All the upper edges of a low vehicle's covers are screwed to this part, 150 of which are needed a year. From the vehicle's centre, it rests on four pillars with M6 threads at x = ±412, y = ±198. M4 screws hold the side panels at x = ±428, y = 0, ±174 and ±348, and the top cover at x = ±402, y = 0 and ±262, and at y = ±375, x = 0 and ±240. Two more come from below at x = -420, y = 246 and 326. Aluminium lamp holders are joined for good under the corners, near x = ±389, y = ±417. Lifting heads of 80 mm diameter rise past it at x = ±315, y = ±315, and the covers leave room out to x = ±440.

Separate rails would each need aligning before the covers fit. One closed ring, cut by laser, sets every screw in a single piece.

The lifting heads reach 355 mm from the centre, so the window is 780 × 724 mm, with at least 7 mm to spare. The outside is 872 × 880 mm with 86 mm corners, 4 mm inside the limit at the sides.

I choose 5052 aluminium because the lamp holders can be welded to it. At 6 mm it holds all twenty-four M4 threads directly, about eight turns each, so no cover needs a loose nut behind it. The pillar holes are countersunk, because the panels lie flat on top; the M6 countersinks take 3.4 mm of the thickness. Threads and countersinks are made after welding.

CAD program (CadQuery, mm):

```python
"""Top ring."""

import cadquery as cq

HALF_W = 460
SIDE_SCREW_X, SIDE_SCREW_PITCH = 428, 174  # a driver passes the edge of the load deck above, at x = 425
SIDE_SCREW_Y = [k * SIDE_SCREW_PITCH for k in range(-2, 3)]
CHARGE_Y = 286
CHARGE_T = 15
CHARGE_BACK_X = 1 - HALF_W + CHARGE_T
COVER_SIDE_SCREWS = [(x, y) for x in (-402, 402) for y in (-262, 0, 262)]
COVER_END_SCREWS = [(x, y) for y in (-375, 375) for x in (-240, 0, 240)]
PILLAR_AT = (412, 198)
RING_T, RING_OUT, RING_IN, RING_R = 6, (872, 880), (780, 724), 86
CLEAR = {3: 3.4, 4: 4.5, 5: 5.5, 6: 6.6, 8: 9, 10: 11}
SIDES = (-1, 1)
CORNERS = [(i, j) for i in SIDES for j in SIDES]


def four(x, y):
    return [(i * x, j * y) for i, j in CORNERS]


def countersunk(body, places, d):
    """Holes for ISO 10642 heads."""
    top = body.faces(">Z").workplane(origin=(0, 0, RING_T))
    return top.pushPoints(places).cskHole(CLEAR[d], 2 * 1.12 * d, 90)


CHARGE_TOP_SCREWS = [(CHARGE_BACK_X + 24, CHARGE_Y + v) for v in (-40, 40)]

window = cq.Workplane("XY").rect(*RING_IN).extrude(RING_T).edges("|Z").fillet(25)

ring = (
    cq.Workplane("XY")
    .rect(*RING_OUT)
    .extrude(RING_T)
    .edges("|Z")
    .fillet(RING_R)
    .cut(window)
    .faces(">Z")
    .workplane(origin=(0, 0, RING_T))
    .pushPoints([(s * SIDE_SCREW_X, y) for s in SIDES for y in SIDE_SCREW_Y] + COVER_SIDE_SCREWS + COVER_END_SCREWS + CHARGE_TOP_SCREWS)
    .hole(4)
)
ring = countersunk(ring, four(*PILLAR_AT), 6)

result = ring
```
